Design the shaft of a 400 W servo motor, 20,000 a year. Positions are in mm behind the mounting face.

- Output: 14 h6 from -30; key 5 x 5 x 20 from -27 to -7, keyway floor 11 from the far side; M5, 15 deep, in the end.
- Seal lip for 16 mm, at about 0.
- Front bearing: bore 17, from 3 to 13, fixed both ways, circlip 17 x 1; fitted from the front.
- Rotor stack with end rings: bore 16, from 18.5 to 57.5, with a driving tab 3 wide reaching in to radius 7.2; fitted from the rear.
- Brake hub: bore 14, from 71 to 87, key 5 x 5 x 10.
- Rear bearing: bore 12, from 99.5 to 107.5.
- Encoder hub: bore 8, 6 deep, from 109.5; set screw at 113.6.
- Loads: 245 N sideways at -17, 70 N axial, 3.81 N m peak, 3,000 rpm.

Assembly decides the diameters. One collar, 19 mm across, sits between front bearing and rotor, and the shaft steps down from it both ways: 17, 16 and 14 mm to the front; 16, 15.6, 14, 12 and 8 mm to the rear. Each piece slides freely over the smaller steps and grips only on its own diameter.

Strength isn't critical. The rear bearing carries 245 × 25 / 95.5 = 64 N, which bends the 15.5 mm relief at the rotor's front by 64 × 85 = 5,440 N mm, or about 16 MPa with the keyway. C45 bar is strong enough: turned, milled, then ground on the seats and the seal's track between centres. Soft bar would wear under the lip, so the 16 mm track is induction-hardened to at least 45 HRC before grinding, and ground without feed, to leave no spiral that pumps past the lip. Reliefs 0.25 mm deep at the ground shoulders let the wheel run out.

Bearing and brake hub seats are 0.01 mm over size and the rotor seat 0.02 mm, for press fits. The rotor's keyway has its floor at radius 7.05, just above the brake hub's seat, so it runs out to the rear without cutting that seat. A flat takes the encoder hub's set screw.

The part in FreeCAD (millimetres):

```python
"""Shaft."""

from math import radians, tan

import FreeCAD as App
import Part
from FreeCAD import Vector

lead_in = 0.4
seal_track_r = 8
front_bearing, front_bearing_at = (17, 35, 10), 3  # 6003
bore_clip_at = front_bearing_at + front_bearing[2]
stack_at = 20.5
core_bore_r = 8
tab_w = 3
balance_t = 2
tip_at = -30
end_r = 7
end_shoulder_at = -5
track_end_at = 0.5
key_w, key_l, key_at, keyway_floor = 5, 20, -27, 4
end_thread_d, end_thread_l, centre_r = 5, 15, 1.5
shaft_clip_r = 8.1
groove_w = 1.1
relief = 0.25
collar_r, core_seat_at, core_seat_end_at, waist_r = 9.5, stack_at - balance_t, 58, 7.8
brake_seat_r = 7
brake_hub_at = 71
brake_key_l = 10
rear_bearing, rear_bearing_at = (12, 28, 8), 99.5  # 6001
stub_r, stub_at, shaft_end_at, flat_x, flat_l = 4, 109.5, 115.2, 3.5, 3.7
bearing_fit, core_fit, tab_way_x = 0.005, 0.01, 7.05  # interference a side; floor of the core's keyway


def slope(angle):
    return tan(radians(angle))


def section(corners):
    """Half a section through the axis, from corners (radius, z)."""
    points = [Vector(r, 0, z) for r, z in corners]
    return Part.Face(Part.makePolygon(points + points[:1]))


def room(profile):
    """Half the section of a solid, from the axis out to a profile."""
    return section([(0, profile[0][1]), *profile, (0, profile[-1][1])])


def revolved(face):
    return face.revolve(Vector(0, 0, 0), Vector(0, 0, 1), 360)


def drilled(d, depth):
    """The section of a blind hole that goes down from z = 0, with its drill's point."""
    return section([(0, 0), (d / 2, 0), (d / 2, -depth), (0, -depth - d / 2 * slope(20))])


def tapped(d, pitch, depth):
    """A blind thread that goes down from z = 0, over its core hole."""
    hole = revolved(drilled(d - pitch, depth + 1.6 * pitch))
    return hole.fuse(Part.makeCylinder(d / 2, depth, Vector(0, 0, -depth))).removeSplitter()


def slot(start, end, width, floor):
    """A slot along the shaft, from start to end, in the plane x = floor."""
    r = width / 2
    a, b = start + r, end - r
    edges = [
        Part.LineSegment(Vector(floor, -r, a), Vector(floor, -r, b)).toShape(),
        Part.Arc(Vector(floor, -r, b), Vector(floor, 0, end), Vector(floor, r, b)).toShape(),
        Part.LineSegment(Vector(floor, r, b), Vector(floor, r, a)).toShape(),
        Part.Arc(Vector(floor, r, a), Vector(floor, 0, start), Vector(floor, -r, a)).toShape(),
    ]
    return Part.Face(Part.Wire(edges))


front_journal_r, rear_journal_r = front_bearing[0] / 2 + bearing_fit, rear_bearing[0] / 2 + bearing_fit
core_seat_r, hub_seat_r = core_bore_r + core_fit, brake_seat_r + bearing_fit
shaft_profile = [(end_r - 0.7, tip_at), (end_r, tip_at + 0.7), (end_r, end_shoulder_at), (seal_track_r - 0.25, end_shoulder_at), (seal_track_r, end_shoulder_at + 0.6),
                 (seal_track_r, track_end_at), (front_journal_r, track_end_at + 0.5), (front_journal_r, bore_clip_at),
                 (collar_r - 0.3, bore_clip_at), (collar_r, bore_clip_at + 0.3), (collar_r, core_seat_at - 0.3), (collar_r - 0.3, core_seat_at), (core_seat_r, core_seat_at),
                 (core_seat_r, core_seat_end_at), (waist_r, core_seat_end_at + 0.8), (waist_r, brake_hub_at), (hub_seat_r, brake_hub_at), (hub_seat_r, rear_bearing_at - 0.3),
                 (hub_seat_r - 0.3, rear_bearing_at), (rear_journal_r, rear_bearing_at), (rear_journal_r, stub_at - lead_in), (rear_journal_r - lead_in, stub_at),
                 (stub_r - 0.01, stub_at), (stub_r - 0.01, shaft_end_at - lead_in), (stub_r - 0.01 - lead_in, shaft_end_at)]
shaft_grooves = [(end_shoulder_at - groove_w, end_r - relief), (front_bearing_at - groove_w, shaft_clip_r), (bore_clip_at - groove_w, front_bearing[0] / 2 - relief),
                 (core_seat_at, core_bore_r - relief), (brake_hub_at, brake_seat_r - relief), (rear_bearing_at, rear_bearing[0] / 2 - relief)]
keyways = [(key_at, key_at + key_l, key_w, keyway_floor), (core_seat_at + 0.3, brake_hub_at + 2, tab_w, tab_way_x), (brake_hub_at + 1.5, brake_hub_at + 1.5 + brake_key_l, key_w, keyway_floor)]

part = revolved(room(shaft_profile))
for z, r in shaft_grooves:
    part = part.cut(revolved(section([(r, z), (collar_r, z), (collar_r, z + groove_w), (r, z + groove_w)])))
part = part.removeSplitter()
for start, end, width, floor in keyways:
    part = part.cut(slot(start, end, width, floor).extrude(Vector(collar_r, 0, 0)))
part = part.cut(Part.makeBox(2, 2 * stub_r, flat_l, Vector(flat_x, -stub_r, shaft_end_at - flat_l)))

end_thread = tapped(end_thread_d, 0.8, end_thread_l).rotated(Vector(0, 0, 0), Vector(1, 0, 0), 180)
part = part.cut(end_thread.translated(Vector(0, 0, tip_at)))
part = part.cut(Part.makeCone(end_thread_d / 2 + 0.5, end_thread_d / 2, 0.5 / slope(30), Vector(0, 0, tip_at)))

centre_l = centre_r / slope(30)
part = part.cut(Part.makeCone(0, centre_r, centre_l, Vector(0, 0, shaft_end_at - centre_l)))

result = part.removeSplitter()
Part.show(result)
```
